A robot's upper arm is two identical plates with rods between them; 600 plates a year. Datum: shoulder axis, x toward the elbow, y across.

- Shoulder: hub with a 25 mm spigot, four M4 on 19 mm radius at 45°.
- Elbow, x 221: flanged bearing, 24 mm outside, pressed in.
- Tie rod: M4 at (163, 3).
- Two belt-roller rods, M4. The one at (84, 8) moves 3 mm toward −y to tighten and 8 mm back to fit the belt. The one at (152, −15.4) tightens toward +y by as much.
- Elbow stop, right plate only: M4 at (174.5, 0).
- Home switch, left plate only: M2 screws at (179.3, −2.6) and (178.3, 6.8), adjustable by 1 mm; its wires pass at (171.4, −14.3), in a grommet for a 6 mm hole.

Stay within 70 mm of the shoulder axis behind it. In a stall one plate can carry 35 N m of bending and 800 N of belt pull.

The load is small. At the shoulder's 25 mm hole, bending gives about 12 MPa and belt pull 4.7 MPa. Seats and straightness decide the plate, so 4 mm 5052 sheet is enough, and it cuts cleanly by laser.

The outline tapers, with round ends of 34 mm radius at the shoulder and 30 mm at the elbow. That keeps metal outside the hub screws and the bearing.

Belt tension depends on the 221 mm between the joints, so both seats are reamed in one jig after cutting. The bearing's is 23.99 mm, for a press fit.

Each roller rod gets a slot across the plate, 4.5 mm wide, with 11 mm of travel. The switch holes are 4 mm for M2 screws, which allows 1 mm either way.

Both plates carry all the holes, for switch and stop alike. One drawing and one program then serve both sides.

The part in CadQuery (millimetres):

```python
"""Upper arm plate."""

import math
import cadquery as cq

LINK = 221  # shoulder to elbow, and elbow to wrist
ELBOW_SWING = 130
OVERRUN = 3  # of elbow and pitch, from the end of the range to the stop
CLEAR = {2: 2.4, 3: 3.4, 4: 4.5, 5: 5.5, 6: 6.6}  # clearance holes, ISO 273 medium
F6901 = (12, 24, 6, 26.5, 1.5)  # joints
BEARING_FIT = 0.01  # interference in the seat
PLATE_T = 4  # body, upper arm and forearm
PILOT_D, JOINT_SCREW_R = 25, 19  # spigot and screws of gears, pulleys and link plates
UPPER_R, ELBOW_R, FORE_R = 34, 30, 28  # round ends of the plates
ELBOW_ROD_AT = (84, 8)  # rollers of the elbow belts
WRIST_ROD_AT = (152, -15.4)  # rollers of the wrist belts
TIE_ROD_AT = (163, 3)
TAKE_UP, LET_OFF = 3, 8  # travel of a roller rod in its slots; the take-up is 0.97 of belt or more
ELBOW_STOP, ELBOW_STOP_HOLE = (12, 14), 4.2  # a stud that the right forearm plate meets either way
WIRE_HOLE = 6
LOBE_REACH = 27.4
HOME_SWITCH_PITCH = 9.5  # between the mounting holes
SWITCH_ROLLER_X, SWITCH_PRESSED = 6.5, 14.4  # the pressed roller's crown, from the mounting holes
SWITCH_SLIDE = 1  # either way: each switch is set on its cam to 0.4 past its click
SWITCH_HOLE = 2 + 2 * SWITCH_SLIDE
JOINT_SWITCH_TURN = 186


def polar(r, angle, at=(0, 0)):
    return at[0] + r * math.cos(math.radians(angle)), at[1] + r * math.sin(math.radians(angle))


def ring(r, count, start=0):
    return [polar(r, start + 360 * k / count) for k in range(count)]


def switch_place(reach, turn, at):
    """The workplane of a home switch whose roller is pressed by a cam of that reach about at."""
    return (
        cq.Workplane("XY", origin=(at[0], at[1], 0))
        .transformed(rotate=(0, 0, turn + 90))
        .center(-SWITCH_ROLLER_X, -reach - SWITCH_PRESSED)
    )


SWITCH_SCREWS = [(-HOME_SWITCH_PITCH / 2, 0), (HOME_SWITCH_PITCH / 2, 0)]
SWITCH_WIRES = (15.5, -9)
JOINT_SWITCH = switch_place(LOBE_REACH, JOINT_SWITCH_TURN, (LINK, 0))
JOINT_SCREWS = ring(JOINT_SCREW_R, 4, 45)
ELBOW_STOP_AT = (LINK - (FORE_R + ELBOW_STOP[0] / 2) / math.sin(math.radians(ELBOW_SWING + OVERRUN)), 0)


def tapered_link(length, r0, r1, thickness):
    """A link along x with round ends."""
    lean = math.degrees(math.asin((r0 - r1) / length))
    a, b = polar(r0, 90 - lean), polar(r1, 90 - lean, (length, 0))
    return (
        cq.Workplane("XY")
        .moveTo(*a)
        .lineTo(*b)
        .threePointArc((length + r1, 0), (b[0], -b[1]))
        .lineTo(a[0], -a[1])
        .threePointArc((-r0, 0), a)
        .close()
        .extrude(thickness)
    )


def tension_slot(at, way):
    """A slot across a link for a roller rod, which tightens its belts toward way."""
    return (
        cq.Workplane("XY")
        .center(at[0], at[1] + way * (TAKE_UP - LET_OFF) / 2)
        .slot2D(TAKE_UP + LET_OFF + CLEAR[4], CLEAR[4], 90)
        .extrude(PLATE_T)
    )


result = (
    tapered_link(LINK, UPPER_R, ELBOW_R, PLATE_T)
    .pushPoints([(0, 0)])
    .circle(PILOT_D / 2)
    .cutBlind(PLATE_T)
    .pushPoints([(LINK, 0)])
    .circle((F6901[1] - BEARING_FIT) / 2)
    .cutBlind(PLATE_T)
    .pushPoints(JOINT_SCREWS + [TIE_ROD_AT])
    .circle(CLEAR[4] / 2)
    .cutBlind(PLATE_T)
    .pushPoints([ELBOW_STOP_AT])
    .circle(ELBOW_STOP_HOLE / 2)
    .cutBlind(PLATE_T)
    .cut(tension_slot(ELBOW_ROD_AT, -1))
    .cut(tension_slot(WRIST_ROD_AT, 1))
    .cut(JOINT_SWITCH.pushPoints(SWITCH_SCREWS).circle(SWITCH_HOLE / 2).extrude(PLATE_T))
    .cut(JOINT_SWITCH.pushPoints([SWITCH_WIRES]).circle(WIRE_HOLE / 2).extrude(PLATE_T))
)
```
